We need a spacer between the wrist ring of a prosthetic hand and the frame that stands on it. Take the ring's top face and axis as datum, y toward the back of the hand.

The ring is 50 mm across with a 17 mm hole, through which the battery and electrode leads pass. The frame's foot covers x ±19, y −3 to 9 and stands 2.5 mm above the ring. Four M3 screws run through at (±12.5, 0) and (±11, 6), and two 2 mm locating pins at (−16, 3.5) and (16, 4.5). The hand's plastic covers begin 2.7 mm up and are 53.4 mm across there; the spacer should close their open end.

It passes on a bending moment of 11.6 N m. It gets sweat and is in plain view. Make 200 a year.

This is a round plate squeezed between two metal faces, so stiffness and flatness matter more than strength. I turn it from 6061-T6 in two chuckings, drill the foot's holes on the mill, and anodise it against sweat.

The rim is 53 mm across and 2 mm thick. It ends 0.2 mm below the 53.4 mm covers and closes them without touching. Under the rim, a step 48 mm across and 0.5 mm high makes up the 2.5 mm and sits on the ring.

The bore is 17 mm like the ring's, with its upper edge bevelled by 0.5 mm so that the leads don't rub on a corner. The M3 screws pass through 3.4 mm holes. The pins do the locating, in holes reamed to 2.03 mm. Because the two pins sit at different heights in y, the plate fits one way round only.

The model, in CadQuery:

```python
"""Wrist flange. The ring's top face, from which the brief measures, lies at z = 16 here."""

import cadquery as cq

PLAY = 0.03  # clearance of the holes for the locating pins, on the diameter
LEAD_IN = 0.3
RING_H = 16
LEAD_HOLE = 17
FLANGE_D, FLANGE_Z, FLANGE_TOP, FLANGE_STEP_D = 53, 16.5, 18.5, 48
FOOT_SCREWS = [(-12.5, 0), (12.5, 0), (-11, 6), (11, 6)]
FOOT_DOWELS = [(-16, 3.5), (16, 4.5)]  # unlike, so that the frame goes on one way only
LINK_PIN = 2
PIN_HOLE = LINK_PIN + PLAY

FLANGE_OUTSIDE = [
    (FLANGE_STEP_D / 2, RING_H),
    (FLANGE_STEP_D / 2, FLANGE_Z),
    (FLANGE_D / 2 - LEAD_IN, FLANGE_Z),
    (FLANGE_D / 2, FLANGE_Z + LEAD_IN),
    (FLANGE_D / 2, FLANGE_TOP - LEAD_IN),
    (FLANGE_D / 2 - LEAD_IN, FLANGE_TOP),
]
FLANGE_INSIDE = [
    (LEAD_HOLE / 2, RING_H),
    (LEAD_HOLE / 2, FLANGE_TOP - 0.5),
    (LEAD_HOLE / 2 + 0.5, FLANGE_TOP),
]

flange = (
    cq.Workplane("XZ")
    .polyline(FLANGE_OUTSIDE + FLANGE_INSIDE[::-1])
    .close()
    .revolve(360, (0, 0), (0, 1))
)

# The frame's screws and locating pins pass through flange and ring.
flange = (
    flange.faces(">Z")
    .workplane(origin=(0, 0, FLANGE_TOP))
    .pushPoints(FOOT_SCREWS)
    .hole(3.4)
    .pushPoints(FOOT_DOWELS)
    .hole(PIN_HOLE)
)

result = flange
```
